This plate is the floor of a 2.7 kg sumo robot; its underside runs 17 mm over the ring. Datum: deck centre, x across, y rearward.

- Axles: y −53 and 33, 38 high. The 76 mm wheels' inner faces stand at x ±75.
- Motor brackets: M3 at x ±59, 15.5 either side of each axle.
- Blade brackets: M3 at (±48, −89.5 and −78.5).
- Battery strap: M3 at (0, −45 and 25).
- Eye posts: M3 at (±34, −71).
- Deck pillars: M4 at (±55, −26), (±68, −78.5), (±68, 64).
- Rim sensors, below: M3 posts at x ±22 and ±54, y −84 and 38. Their plugs need 8 x 12 openings at x ±11.
- Battery, 97 x 43, entering from below at (0, −10), on a bar with M3 points at (±59, −10).

It carries the robot's weight plus 100 N, and a rearward push of 140 N on the blade, whose middle stands 37 over the ring. Rearing must stop before 35 degrees. One a year.

Drives, front and tower bolt to this plate, so it is one flat piece of 3 mm 5052 aluminium, cut by laser with all its holes in one setting.

It is 148 wide, which leaves 1 mm to each wheel: a wheel knocked inward meets the edge before its shaft bends far. The rear edge lies at y 74. Swung about the rear axle, it touches the ring at 28 degrees, so the plate is its own tail skid.

The battery window is 99 x 45, 1 mm clear all round. It leaves a strip 24.5 wide on each side, and the middle pillar's hole cuts that to 20. With 127 N midway between the axles, the two strips see 127 × 86 / 4 / 60 mm³ = 46 MPa, against a yield of about 190. The push on the blade adds at most 140 × 37 / 60 = 86 MPa in bending and 1 in compression, so 133 in all: still below yield.

Bolts get 3.4 and 4.5 holes. The bar's points are reamed to 3 for flush studs, and the sensors' to 4.2 for pressed-in standoffs, so nobody has to hold a nut above the plate.

The model, in OpenSCAD:

```openscad
// Base plate.

$fn = 96;

SIDES = [-1, 1];
SHEET = 2;  // aluminium 5052 of brackets, blade, strap and sign
M3_CLEAR = 3.4;
M4_CLEAR = 4.5;
STUD_M = 3;
CLINCH_HOLE = 4.2;
AXLES = [-53, 33];
MOTOR_FACE = 72;
BASE_T = 3;
// the rear edge is the tail skid: it meets the ring with the nose 28 degrees up
BASE_FRONT = -94;
BASE_BACK = 74;
BASE_CORNER = 4;
BRACKET_BOLT_IN = 15;
BRACKET_BOLT_SPAN = 31;
BRACKET_X = MOTOR_FACE + SHEET;
BASE_W = 2 * BRACKET_X;
BRACKET_BOLTS = [for (y = AXLES, s = SIDES, k = SIDES)
    [s * (BRACKET_X - BRACKET_BOLT_IN), y + k * BRACKET_BOLT_SPAN / 2]];
FRONT_PILLAR = [68, -78.5];
MIDDLE_PILLAR = [55, -26];
REAR_PILLAR = [68, 64];
CORNER_PILLARS = [for (p = [FRONT_PILLAR, REAR_PILLAR], s = SIDES) [s * p[0], p[1]]];  // their tops turn onto studs under the deck
MIDDLE_PILLARS = [for (s = SIDES) [s * MIDDLE_PILLAR[0], MIDDLE_PILLAR[1]]];  // screwed through the deck
PILLARS = concat(MIDDLE_PILLARS, CORNER_PILLARS);
GUSSET_BOLT_X = 48;
GUSSET_BOLT_Y = [-89.5, -78.5];
GUSSET_BOLTS = [for (s = SIDES, y = GUSSET_BOLT_Y) [s * GUSSET_BOLT_X, y]];
BATTERY_SIZE = [97, 43, 52];
BATTERY_PLAY = 1;
BATTERY_Y = (AXLES[0] + AXLES[1]) / 2;
BATTERY_WINDOW = [for (i = [0, 1]) BATTERY_SIZE[i] + 2 * BATTERY_PLAY];
BAR_STUD_X = 59;
BAR_STUDS = [for (s = SIDES) [s * BAR_STUD_X, BATTERY_Y]];
STRAP_BOLT = 35;
STRAP_BOLTS = [for (s = SIDES) [0, BATTERY_Y + s * STRAP_BOLT]];
EYE_POSTS = [for (s = SIDES) [s * 34, -71]];
RIM_Y = [-84, AXLES[1] + 5];
RIM_HOLES = [22, 54];
RIM_SOCKET_X = 11;
RIM_WINDOW = [8, 12];
RIM_POSTS = [for (y = RIM_Y, s = SIDES, x = RIM_HOLES) [s * x, y]];

module rounded_rectangle(size, r) {
    offset(r = r)
        square([size[0] - 2 * r, size[1] - 2 * r], center = true);
}

module holes(d, points) {
    for (p = points)
        translate(p)
            circle(d = d);
}

module base() {
    linear_extrude(height = BASE_T)
        difference() {
            translate([0, (BASE_FRONT + BASE_BACK) / 2])
                rounded_rectangle([BASE_W, BASE_BACK - BASE_FRONT], BASE_CORNER);

            holes(M3_CLEAR, concat(BRACKET_BOLTS, GUSSET_BOLTS, STRAP_BOLTS, EYE_POSTS));
            holes(M4_CLEAR, PILLARS);
            holes(STUD_M, BAR_STUDS);
            holes(CLINCH_HOLE, RIM_POSTS);

            translate([0, BATTERY_Y])
                rounded_rectangle(BATTERY_WINDOW, 2);

            // the rim sensors' plugs stand in these
            for (y = RIM_Y, s = SIDES)
                translate([s * RIM_SOCKET_X, y])
                    rounded_rectangle(RIM_WINDOW, 1.5);
        }
}

base();
```
